This plate carries the screw, motor and outer tube of a tiller ram in salt spray, 5,000 a year, against 400 N along the screw either way (540 N at stall). Taking x from the screw's axis toward the tube's flat top and z rearward from the front bearing's face, it holds two 22 × 7 mm ball bearings at z = 0 to 14, a 4 mm gear pin at x = −19.2, and a 38 mm motor at x = −36, z = 10.25, with 13 mm pilot and M3 threads at y = ±12.5; M4 screws at (11.5, ±13) and (−50.2, 0) clamp the housing behind. The tube in front, 13.5 mm in inner radius, ends at z = 8.5 with M3 ports at (14.8, ±6); its sliding nut must stop at z = −3, and 5 mm wire plugs pass at (15.6, 0) and (−44.4, −10).

Boss, posts, lugs and rim come out of one zinc die casting. The bearing, motor and gear pin seats are then cut in one set-up, so the shafts keep their distances.

The bearings sit between a 3 mm lip, which takes a pull, and a circlip groove, which takes a push. At 540 N the groove's 0.5 mm step bears 540/(π × 22.5 × 0.5) = 15 MPa. Outside, the boss has a radius of 13.4 and centres the tube with 0.1 mm to spare. Its end is the nut's stop.

Both tube ports lie near the flat top, so screws there cannot hold the tube's far side. Two lugs reach along its lower flanks, each with an M3 screw through the tube's wall into the boss. Their holes run on into the bearing seat, so the screws are 8 mm long, which ends them 1.5 mm short of the bearing, and thread sealant must fill the holes to keep salt water out.

The M4 threads stand in posts and are blind, so no water follows them. A raised disc, 33.2 mm across, takes the pull of the motor's screws and leaves room for a seal around it. The wire windows are 5.6 mm square.

CAD program (CadQuery, mm):

```python
"""Front plate. Z runs rearward from the plate's front face, which lies at z = 11 in the brief."""

import math
import cadquery as cq

JOINT = 0.75
FOAM_JOINT = 1
POINT = 118  # drill points
LEAD_IN = 0.3
BLEND = 0.5  # inside corners of the castings
M3_CLEAR = 3.4
PINION, CLUSTER_WHEEL = (0.8, 12, 0.35), (0.8, 30, -0.35)
CLUSTER_PINION, OUTPUT_WHEEL = (0.8, 16, 0.2), (0.8, 32, -0.2)
CLUSTER_X = -CLUSTER_PINION[0] * (CLUSTER_PINION[1] + OUTPUT_WHEEL[1]) / 2
MOTOR_X = CLUSTER_X - PINION[0] * (PINION[1] + CLUSTER_WHEEL[1]) / 2
GEAR_PIN_Z = 1.5
PIN_DRILL_D = 3.8
PIN_DRILL_PAST = 0.5
PIN_PRESS_D = 3.98
PIN_BOSS_R, PIN_BOSS_Z = 4.2, 6
CASE_R, CASE_TOP, CASE_SHOULDER, CASE_TOP_HALF, CASE_CORNER = 20, 21, 13, 11, 1
PLATE_T = 5.5
PLATE_FLOOR = 3
PLATE_RIM = 2.5
POST_R = 3.6
POST_Z = 13
COLUMN_R = 3.75
COLUMN_REACH = 4.4
CORNER_SCREW = (11.5, 13)
CORNER_WAY = math.degrees(math.atan2(CASE_TOP - CASE_SHOULDER, CASE_R - CASE_TOP_HALF))
CASE_SCREWS = [(CORNER_SCREW[0], side * CORNER_SCREW[1], side * CORNER_WAY) for side in (1, -1)]  # x, y, way to the wall
CASE_SCREWS += [(MOTOR_X - 14.2, 0, 180)]
POST_THREAD = 10.1
POST_DRILL = 11.2
BEARING_D = 22
BEARING_W = 7
BEARING_Z = -11
BEARING_END = BEARING_Z + 2 * BEARING_W
CIRCLIP_GROOVE = 23
CIRCLIP_SLOT = 1.1
BOSS_R, BOSS_Z, BOSS_HOLE = 12.7, -14, 17
PAD_T, PAD_INSET = 1.5, 0.2
STOP_INSET, MOTOR_STOP_D = 1.7, 33.2  # faces inside the gaskets, which take the screws' pull
PILOT_R = 13.4  # centres the tube
LUG_ANGLE, LUG_IN, LUG_OUT, LUG_W, LUG_L, LUG_SCREW_Z = 50, 15.1, 20.5, 10, 13, -8
LUG_WAYS = [90 + LUG_ANGLE, -90 - LUG_ANGLE]
WINDOW, WINDOW_CORNER, WINDOW_DRAFT = 5.6, 0.3, 1  # the switch plug and the motor plug pass through
SWITCH_WAY_X, LEAD_ANGLE, LEAD_WAY_R = 15.6, -130, 13.1  # middles of the windows
TUBE_R = 15
TUBE_TOP = 21
TUBE_TOP_HALF = 8
TUBE_Z = -PAD_T - FOAM_JOINT
PORT = (14.8, 6)
PORTS = [(PORT[0], side * PORT[1]) for side in (1, -1)]
PORT_FOOT = 12.5
MOTOR_Z = -JOINT
MOTOR_PILOT_D = 13
MOTOR_SCREWS = [(0, 12.5), (0, -12.5)]


def polar(radius, angle):
    return radius * math.cos(math.radians(angle)), radius * math.sin(math.radians(angle))


def point_length(d):
    return d / 2 / math.tan(math.radians(POINT / 2))


def turn(body, angle):
    return body.rotate((0, 0, 0), (0, 0, 1), angle)


def peg(radius, start, end, draft=0, at=((0, 0),)):
    """Round bosses or holes along Z, narrowing from start to end by their draft."""
    return cq.Workplane(origin=(0, 0, start)).pushPoints(list(at)).circle(radius).extrude(end - start, taper=draft)


def prism(sketch, start, end, draft=0, x=0):
    """A sketch drawn out along Z, narrowing from start to end by its draft."""
    return cq.Workplane(origin=(x, 0, start)).placeSketch(sketch).extrude(end - start, taper=draft)


def drilled(d, depth, thread, thread_depth):
    """A blind hole down from Z = 0, with the drill's point and its thread."""
    return (
        cq.Workplane("XZ")
        .polyline([
            (0, 0),
            (thread / 2, 0),
            (thread / 2, -thread_depth),
            (d / 2, -thread_depth),
            (d / 2, -depth),
            (0, -depth - point_length(d)),
        ])
        .close()
        .revolve(360, (0, 0, 0), (0, 1, 0))
    )


def oblong(width, height, corner):
    return cq.Sketch().rect(width, height).vertices().fillet(corner).reset()


def rounded_line(z, points, radius):
    """A line at height z through the points, with its inner corners rounded."""
    line = cq.Workplane(origin=(0, 0, z)).moveTo(*points[0])
    for before, corner, after in zip(points, points[1:], points[2:]):
        corner = cq.Vector(*corner)
        back = (cq.Vector(*before) - corner).normalized()
        ahead = (cq.Vector(*after) - corner).normalized()
        reach = radius / math.tan(back.getAngle(ahead) / 2)
        start, end = corner + back * reach, corner + ahead * reach
        line = line.lineTo(start.x, start.y).tangentArcPoint((end.x, end.y), relative=False)
    return line.lineTo(*points[-1])


def case_outline(z, inset=0):
    radius = CASE_R - inset
    shoulder = CASE_SHOULDER - inset * math.tan(math.radians(90 - CORNER_WAY) / 2)
    top_half = CASE_TOP_HALF - inset * math.tan(math.radians(CORNER_WAY) / 2)
    side = [(MOTOR_X, -radius), (shoulder, -radius), (CASE_TOP - inset, -top_half)]
    return (
        rounded_line(z, side + [(x, -y) for x, y in reversed(side)], CASE_CORNER)
        .threePointArc((MOTOR_X - radius, 0), (MOTOR_X, -radius))
        .close()
    )


def tube_outline(z, inset=0, corner=1):
    """The teardrop: a circle about the rod, two tangent flanks and a flat top."""
    lean = math.atan2(TUBE_TOP_HALF, TUBE_TOP) + math.acos(TUBE_R / math.hypot(TUBE_TOP, TUBE_TOP_HALF))
    radius, top = TUBE_R - inset, TUBE_TOP - inset
    x, y = polar(radius, math.degrees(lean))
    half = (radius - top * math.cos(lean)) / math.sin(lean)
    return (
        rounded_line(z, [(x, -y), (top, -half), (top, half), (x, y)], corner)
        .threePointArc((-radius, 0), (x, -y))
        .close()
    )


def tube_stop():
    """The face inside a tube gasket that bears on the tube's screw ports."""
    reach = cq.Workplane(origin=(PORT_FOOT - 1 + TUBE_TOP / 2, 0, 0)).rect(TUBE_TOP, 2 * TUBE_R).extrude(2 * TUBE_Z)
    return tube_outline(-PAD_T, STOP_INSET).extrude(TUBE_Z + PAD_T).intersect(reach)


def column(x, y, way, radius=COLUMN_R, reach=COLUMN_REACH):
    """A screw column, tied to the wall that lies in direction way."""
    body = (
        cq.Workplane(origin=(0, 0, PLATE_FLOOR))
        .moveTo(0, -radius)
        .lineTo(reach, -radius)
        .lineTo(reach, radius)
        .lineTo(0, radius)
        .threePointArc((-radius, 0), (0, -radius))
        .close()
        .extrude(PLATE_T - PLATE_FLOOR)
    )
    return turn(body, way).translate((x, y, 0))


def rib(length, width, x):
    """A rib along X, as high as the pocket is deep, with its middle at x."""
    return cq.Workplane(origin=(x, 0, PLATE_FLOOR)).rect(length, width).extrude(PLATE_T - PLATE_FLOOR)


def wire_ways():
    """Where the switch wires and the motor leads cross the gear room: x, y and turn."""
    x, y = polar(LEAD_WAY_R, LEAD_ANGLE)
    return [(SWITCH_WAY_X, 0, 0), (MOTOR_X + x, y, LEAD_ANGLE)]


def window(grow=0):
    return oblong(WINDOW + 2 * grow, WINDOW + 2 * grow, WINDOW_CORNER + grow)


def front_plate_casting():
    pocket = (
        case_outline(PLATE_FLOOR, PLATE_RIM)
        .extrude(PLATE_T - PLATE_FLOOR)
        .cut(peg(BOSS_R, PLATE_FLOOR, PLATE_T))
        .cut(peg(PIN_BOSS_R, PLATE_FLOOR, PLATE_T, at=[(CLUSTER_X, 0)]))
        .cut(rib(2 * PIN_BOSS_R, PLATE_RIM, CLUSTER_X + PIN_BOSS_R))
    )
    for x, y, way in CASE_SCREWS:
        pocket = pocket.cut(column(x, y, way))
    for x, y, _ in CASE_SCREWS[:2]:
        tie = turn(rib(2 * POST_R, POST_R, -POST_R), math.degrees(math.atan2(y, x)))
        pocket = pocket.cut(tie.translate((x, y, 0)))

    plate = case_outline(PLATE_T).extrude(-PLATE_T, taper=1.5).cut(pocket)
    plate = plate.faces("+Z").faces("<Z").edges().fillet(BLEND)
    plate = (
        plate.union(tube_outline(0, PAD_INSET).extrude(-PAD_T, taper=1))
        .union(tube_stop())
        .union(peg(PILOT_R, -PAD_T, BOSS_Z, 0.8))
        .union(peg(MOTOR_STOP_D / 2, 0, MOTOR_Z, at=[(MOTOR_X, 0)]))
    )
    lug = prism(oblong(LUG_OUT - LUG_IN, LUG_W, 0.8), 0, -LUG_L, 1, x=(LUG_IN + LUG_OUT) / 2)
    lug_foot = prism(oblong(LUG_OUT - LUG_IN, LUG_W - 2, 0.8), 0, -PAD_T, x=LUG_IN)
    for way in LUG_WAYS:
        plate = plate.union(turn(lug, way)).union(turn(lug_foot, way))
    for x, y, _ in CASE_SCREWS:
        plate = plate.union(peg(POST_R, PLATE_T, POST_Z, 1.2, at=[(x, y)]))
    plate = plate.union(peg(PIN_BOSS_R, PLATE_T, PIN_BOSS_Z, at=[(CLUSTER_X, 0)]))

    top = PLATE_FLOOR + BLEND
    core = prism(window((top - BOSS_Z) * math.tan(math.radians(WINDOW_DRAFT))), BOSS_Z, top, WINDOW_DRAFT)
    for x, y, way in wire_ways():
        plate = plate.cut(turn(core, way).translate((x, y, 0)))
    return plate


# bearing bore with its lead-in and circlip groove, and the drafted hole through the boss
bore = (
    cq.Workplane("XZ")
    .polyline([
        (0, PLATE_T),
        (BEARING_D / 2 + LEAD_IN, PLATE_T),
        (BEARING_D / 2, PLATE_T - LEAD_IN),
        (BEARING_D / 2, BEARING_END + CIRCLIP_SLOT),
        (CIRCLIP_GROOVE / 2, BEARING_END + CIRCLIP_SLOT),
        (CIRCLIP_GROOVE / 2, BEARING_END),
        (BEARING_D / 2, BEARING_END),
        (BEARING_D / 2, BEARING_Z),
        (BOSS_HOLE / 2 - (BEARING_Z - BOSS_Z) * math.tan(math.radians(3)), BEARING_Z),
        (BOSS_HOLE / 2, BOSS_Z),
        (0, BOSS_Z),
    ])
    .close()
    .revolve(360, (0, 0, 0), (0, 1, 0))
)

plate = (
    front_plate_casting()
    .cut(bore)
    .cut(peg(MOTOR_PILOT_D / 2, PLATE_FLOOR, MOTOR_Z, at=[(MOTOR_X, 0)]))
    .cut(peg(M3_CLEAR / 2, PLATE_FLOOR, MOTOR_Z, at=[(MOTOR_X + x, y) for x, y in MOTOR_SCREWS]))
    .cut(peg(PIN_PRESS_D / 2, PIN_BOSS_Z, GEAR_PIN_Z, at=[(CLUSTER_X, 0)]))
    .cut(peg(PIN_DRILL_D / 2, PIN_BOSS_Z, GEAR_PIN_Z - PIN_DRILL_PAST, at=[(CLUSTER_X, 0)]))
    .cut(peg(M3_CLEAR / 2, PLATE_FLOOR + BLEND, TUBE_Z, at=PORTS))
)
post_hole = drilled(3.3, POST_DRILL, 4, POST_THREAD)
for x, y, _ in CASE_SCREWS:
    plate = plate.cut(post_hole.translate((x, y, POST_Z)))
lug_hole = cq.Workplane("YZ", origin=(LUG_OUT, 0, LUG_SCREW_Z)).circle(3 / 2).extrude(BEARING_D / 2 - 1 - LUG_OUT)
for way in LUG_WAYS:
    plate = plate.cut(turn(lug_hole, way))

result = plate
```
